This beam is the main part of a crawler's right track frame. 150 a year; mud and hosing.

Datum (mm): x forward from the sprocket axis, y outward from the track's middle, z from the floor.
- Four rollers at x 292, 471, 757, 936, z 94, lifted in from below. They are clamped by M20 screws between walls 137 apart. Worst load: 17.2 kN on one roller.
- Outer face within y 77.
- Inner side: a 6 mm plate, welded on below z 216.
- Idler, 240 across and 28 wide, at x 1236.5, z 175; moves back 40.
- Track slides on top at z 264: M6 screws at x 330, 550, 825, 1045.
- Fork rails inside both walls, x 820 to 1258, z 220 to 235, welded from outside. The fork must be visible at x 864 and 917.
- Adjusting nut and its lock nut at x 617 to 705, z 197, spanner from outside; a flush cover closes the opening.
- Two fender plates, 166 long, in the outer wall's plane above z 248, centred at x 371 and 1102.

One folded sheet makes the outer wall, the top and a short inner lip. The full inner wall is a separate plate: a second leg 213 mm deep over a 149 mm base would strike the brake's punch. The material is 6 mm S355, laser-cut, and no die is needed.

The roller slots are 21 mm wide and open downwards, so a whole roller goes in from below. Each screw bears on its slot's closed top. Half of 17.2 kN on 20 × 6 mm is 72 MPa. The lower edge drops by 10 mm around each roller pair.

The idler stands higher than the beam, so the top has a 40 mm slot from x 1091 forward, with 6 mm beside the rim.

A window over the outer top corner, x 604 to 776, lets a spanner on to the nuts. Rows of 9 mm holes at z 227 take plug welds for the upper fork rails. Two small slots show the fork, and two recesses take the fenders.

The part in build123d (millimetres):

```python
"""Right channel. Here y runs inward, opposite to the datum's: the outer wall's face lies at y -74.5."""

from build123d import *

SIDES = RIGHT, LEFT = -1, 1
CHANNEL_Y, CHANNEL_T, CHANNEL_BEND, CHANNEL_Z, CHANNEL_X = 74.5, 6, 8, 264, (190, 1274)
SKIRT_Z, LOBE_Z, LIP_Z, IDLER_SLOT_X = 61, 51, 216, 1091
ROLLERS_X, ROLLER_Z = (292, 471, 757, 936), 94
HATCH_X = 690
HATCH_L = 170
HATCH_Z = 180
HATCH_Y = 37
FENDERS_X, FENDER_L, FENDER_Z = (371, 1102), 166, 248
PLUG_WELDS = [(938 + 79 * k, 227) for k in range(5)]
SLIDES_X = (440, 935)
SLIDE_SCREW_X = 110


def outline(corners):
    """A polygon; a third number rounds that corner, a negative one chamfers it."""
    area = sum(a[0] * b[1] - b[0] * a[1] for a, b in zip(corners, [*corners[1:], corners[0]]))
    with BuildSketch() as sketch:
        Polygon(*[c[:2] for c in (corners if area > 0 else corners[::-1])], align=None)
        for u, v, *size in corners:
            if size:
                corner = sketch.vertices().sort_by_distance((u, v, 0))[0]
                fillet(corner, size[0]) if size[0] > 0 else chamfer(corner, -size[0])
    return sketch.sketch


def across(half):
    """The corners of an outline that is symmetric about its second axis."""
    return [*half, *[(-u, v, *size) for u, v, *size in half[::-1]]]


def bent_strip(path, t, radius):
    """The section of a folded sheet; its thickness lies to the left of the path."""
    points = [Vector(p) for p in path]
    ways = [(b - a).normalized() for a, b in zip(points, points[1:])]
    near, far = [], []
    for p, before, after in zip(points, [ways[0], *ways], [*ways, ways[-1]]):
        q = p + (before + after).rotate(Axis.Z, 90) * (t / (1 + before.dot(after)))
        turn = before.cross(after).Z
        sizes = ([], []) if abs(turn) < 1e-6 else ([radius + t], [radius]) if turn > 0 else ([radius], [radius + t])
        near.append((p.X, p.Y, *sizes[0]))
        far.append((q.X, q.Y, *sizes[1]))
    return outline(near + far[::-1])


def frame_wall(top):
    """A track frame from the side, with open slots for the roller screws."""
    x0, x1 = CHANNEL_X
    edge = [(x0, top), (x0, SKIRT_Z)]
    for first, second in (ROLLERS_X[:2], ROLLERS_X[2:]):
        edge += [(first - 74, SKIRT_Z, 20), (first - 36, LOBE_Z, 20), (second + 36, LOBE_Z, 20), (second + 74, SKIRT_Z, 20)]
    with BuildSketch() as wall:
        add(outline([*edge, (x1 - 74, SKIRT_Z, 20), (x1, SKIRT_Z + 74, 20), (x1, top)]))
        with Locations(*[(x, ROLLER_Z - 30.5) for x in ROLLERS_X]):
            SlotCenterToCenter(60, 21, rotation=90, mode=Mode.SUBTRACT)
    return wall.sketch


side = RIGHT

x0, x1 = CHANNEL_X
outer = Plane.XZ.offset(-side * (CHANNEL_Y - CHANNEL_T / 2))
left_foot, right_foot = (LOBE_Z, LIP_Z)[::side]
with BuildPart() as beam:
    extrude(Plane.YZ.offset(x0) * bent_strip([(CHANNEL_Y, left_foot), (CHANNEL_Y, CHANNEL_Z), (-CHANNEL_Y, CHANNEL_Z), (-CHANNEL_Y, right_foot)], CHANNEL_T, CHANNEL_BEND), amount=x1 - x0)
    with BuildSketch(Plane.XZ):
        add(frame_wall(CHANNEL_Z + 1))
        with Locations(*PLUG_WELDS):
            Circle(4.5, mode=Mode.SUBTRACT)
    extrude(amount=CHANNEL_Y, both=True, mode=Mode.INTERSECT)
    with BuildSketch(outer):  # sight slots for the fork
        with Locations((864, 170)):
            SlotOverall(30, 6)
        with Locations((917, 197)):
            SlotOverall(25, 7, rotation=90)
    extrude(amount=CHANNEL_T / 2, both=True, mode=Mode.SUBTRACT)
    window = outline([(HATCH_X + u, z) for u, z in across([(HATCH_L / 2 - 14.5, HATCH_Z - 1), (HATCH_L / 2 + 1, HATCH_Z + 14.5), (HATCH_L / 2 + 1, CHANNEL_Z + 1)])])
    extrude(Plane.XZ.offset(-side * (HATCH_Y - 1)) * window, amount=CHANNEL_Y, dir=(0, side, 0), mode=Mode.SUBTRACT)
    with Locations(*[(x, side * CHANNEL_Y, FENDER_Z + 10) for x in FENDERS_X]):
        Box(FENDER_L + 1, 32, 20, mode=Mode.SUBTRACT)
    with BuildSketch(Plane.XY.offset(CHANNEL_Z)):
        with Locations((x1, 0)):
            SlotOverall(2 * (x1 - IDLER_SLOT_X), 40)  # the idler stands through the top
        with Locations(*[(x + dx, 0) for x in SLIDES_X for dx in (-SLIDE_SCREW_X, SLIDE_SCREW_X)]):
            Circle(3)
    extrude(amount=-CHANNEL_T, mode=Mode.SUBTRACT)

result = beam.part
```
